Design the body of a lamp burner. Datum: burner axis, and z = 0 at the seat on the font's neck; x runs along the wick's width.

- Neck: takes a thread 30.2 mm over the crests, 2 mm pitch, from z = -7.5 to -1.5. The seat reaches radius 18.
- Wick tube, 23.2 × 3.4 mm with round ends, on the axis; vent tube, 2 mm, at y = -2.7. Both pass the bottom and must be sealed there.
- Wick shaft along x at y = 5.25, z = 4.6: 3 mm thick at +x, 2.2 mm at -x. Its end shoulders stand at x = -16 and -18.2. It goes in from above with two 10 mm wheels, whose teeth enter the tube from behind.
- A cover, 35.8 mm across, drops in from above, fills z = 2.2 to 12.4 and closes the bearings.
- A 0.6 mm plate lies on top at z = 12.4, pierced to suit you. It pulls up with 16 N.

Kerosene weeps at the wheels. 50,000 a year.

One cup can be thread, seat, bearing and frame, so I draw it from 0.4 mm brass in three stages with an anneal. It steps from 36.8 mm at the rim to a 28.8 mm neck, always opening toward the mouth. The thread is rolled out to 30.2 mm. The floor, at z = -9.5, is where both tubes are soldered, and a 2 mm drain returns weeping oil to the font.

Notches 3.15 and 2.35 mm wide are open upward, so the shaft is laid in. Above z = 5.1 they widen to 5.6 mm. The shaft can then come down behind the tube and move forward to bring its teeth into the slots.

Four tabs, 5.1 mm wide, fold 2.8 mm inward over the plate. Each takes 4 N on a lever of 2.4 mm at most: 9.6 / 0.137 = 70 MPa. Screws would need thicker metal than this sheet.

The part in CadQuery (millimetres):

```python
"""Base."""

import math
import cadquery as cq

SHEET = 0.4
THREAD_D = 30.2  # No. 2 burner thread, 1-3/16 in, rolled
THREAD_PITCH = 2
THREAD_DEPTH = 0.7
THREAD_Z = (-7.5, -1.5)
BASE_R, BASE_NECK_R = 18.4, THREAD_D / 2 - THREAD_DEPTH
BASE_FLOOR, BASE_RIM = -9.5, 12.4
CLINCH_ARC = 16
CLINCH_L = 2.8
DRAIN_D, DRAIN_Y = 2, 8  # oil that weeps at the wheels runs back into the font
FIT = 0.2  # play of wick tube and vent in their opening
WICK_W = 22
WICK_T = 2.5
TUBE_W, TUBE_T = WICK_W + 2 * SHEET + 0.4, WICK_T + 2 * SHEET + 0.1
VENT_D = 2
VENT_Y = -(TUBE_T + VENT_D) / 2
WHEEL_D = 10
WHEEL_BITE = 1
SHAFT_D = 3
SHAFT_Z = 4.6
SHAFT_Y = (WICK_T + WHEEL_D) / 2 - WHEEL_BITE
JOURNAL_D = 2.2
NOTCH_PLAY = 0.15
LEDGE_H, LEDGE_Y = 0.5, (-2, 3.6)  # above the ledge the base's notch widens, to let the teeth into the tube
PLATE_T = 0.6
DECK_Z = BASE_RIM + PLATE_T
PRONG_ANGLES = range(45, 360, 90)
BASE = [(BASE_R - CLINCH_L, DECK_Z + SHEET), (BASE_R, DECK_Z + SHEET, 2 * SHEET),  # the tabs
        (BASE_R, 2.4, 1.5), (17.5, 0, 1.2), (BASE_NECK_R, 0, 0.8), (BASE_NECK_R, BASE_FLOOR, 1.4), (0, BASE_FLOOR)]


def rounded(rows, inset):
    """The corner arcs (start, middle, end) of a line through (x, y, corner radius) rows, set off to its right."""
    points = [cq.Vector(*row[:2]) for row in rows]
    arcs = []
    for before, corner, after, row in zip(points, points[1:], points[2:], rows[1:]):
        radius = row[2]
        back, ahead = (before - corner).normalized(), (after - corner).normalized()
        half = back.getAngle(ahead) / 2
        inward = (back + ahead).normalized()
        centre = corner + inward * (radius / math.sin(half))
        tangent = radius / math.tan(half)
        scale = (radius - math.copysign(inset, back.cross(ahead).z)) / radius
        arc = (corner + back * tangent, centre - inward * radius, corner + ahead * tangent)
        arcs.append([(centre + (p - centre) * scale).toTuple()[:2] for p in arc])
    return arcs


def section(rows, thickness):
    """The section of a round shell; the metal lies to the right of the rows."""
    (x0, y0), (x1, y1) = rows[0], rows[-1]
    profile = cq.Workplane("XZ").moveTo(x0, y0)
    for start, middle, end in rounded(rows, 0):
        profile = profile.lineTo(*start).threePointArc(middle, end)
    profile = profile.lineTo(x1, y1).lineTo(x1, y1 + thickness)
    for start, middle, end in reversed(rounded(rows, thickness)):
        profile = profile.lineTo(*end).threePointArc(middle, start)
    return profile.lineTo(x0, y0 - thickness).close()


def rolled_thread(radius, depth):
    """A length of wall of that outer radius, with a round right-hand thread rolled outward."""
    low, high = THREAD_Z
    steps = round(12 * (high - low) / THREAD_PITCH)
    outer, inner = [], []
    for step in range(steps + 1):
        z = low + (high - low) * step / steps
        rise = depth / 2 * math.sin(math.pi / 2 * min(step / 4, (steps - step) / 4, 1)) ** 2  # runs out at both ends
        angle = 2 * math.pi * z / THREAD_PITCH
        centre = cq.Vector(rise * math.cos(angle), rise * math.sin(angle), z)
        outer.append(cq.Wire.makeCircle(radius + rise, centre, cq.Vector(0, 0, 1)))
        inner.append(cq.Wire.makeCircle(radius + rise - SHEET, centre, cq.Vector(0, 0, 1)))
    return cq.Workplane(obj=cq.Solid.makeLoft(outer)).cut(cq.Workplane(obj=cq.Solid.makeLoft(inner)))


def thread_zone():
    """The room that the threaded length of a wall takes."""
    return cq.Workplane("XY", origin=(0, 0, THREAD_Z[0])).circle(THREAD_D).extrude(THREAD_Z[1] - THREAD_Z[0])


def tube_opening():
    """The opening for wick tube and vent."""
    tube = cq.Workplane("XY").slot2D(TUBE_W + FIT, TUBE_T + FIT).extrude(BASE_FLOOR)
    vent = (
        cq.Workplane("XY")
        .center(0, VENT_Y / 2)
        .slot2D(-VENT_Y + VENT_D + FIT, VENT_D + FIT, 90)
        .extrude(BASE_FLOOR)
    )
    return tube.union(vent)


def shaft_notch(journal_d):
    """Half of a bearing of the shaft, open upward."""
    width = journal_d + NOTCH_PLAY
    return cq.Workplane("YZ").center(SHAFT_Y, SHAFT_Z + BASE_RIM / 2).slot2D(BASE_RIM + width, width, 90)


ledge = (
    cq.Workplane("YZ")
    .center(SHAFT_Y + LEDGE_Y[0], SHAFT_Z + LEDGE_H)
    .rect(LEDGE_Y[1] - LEDGE_Y[0], BASE_RIM, centered=False)
    .extrude(BASE_R, both=True)
    .edges("|X")
    .fillet(SHEET)
)

base = (
    section(BASE, SHEET)
    .revolve(360, (0, 0, 0), (0, 1, 0))
    .cut(tube_opening())
    .cut(cq.Workplane("XY").center(0, DRAIN_Y).circle(DRAIN_D / 2).extrude(2 * BASE_FLOOR))
    .cut(shaft_notch(SHAFT_D).extrude(BASE_R))
    .cut(shaft_notch(JOURNAL_D).extrude(-BASE_R))
    .cut(ledge)
)

gap = cq.Workplane("XY", origin=(0, 0, BASE_RIM)).cylinder(
    CLINCH_L, BASE_R + 1, angle=PRONG_ANGLES.step - CLINCH_ARC, centered=(True, True, False)
)
for prong_angle in PRONG_ANGLES:
    base = base.cut(gap.rotate((0, 0, 0), (0, 0, 1), prong_angle + CLINCH_ARC / 2))

result = base.cut(thread_zone()).union(rolled_thread(BASE_NECK_R, THREAD_DEPTH))
```
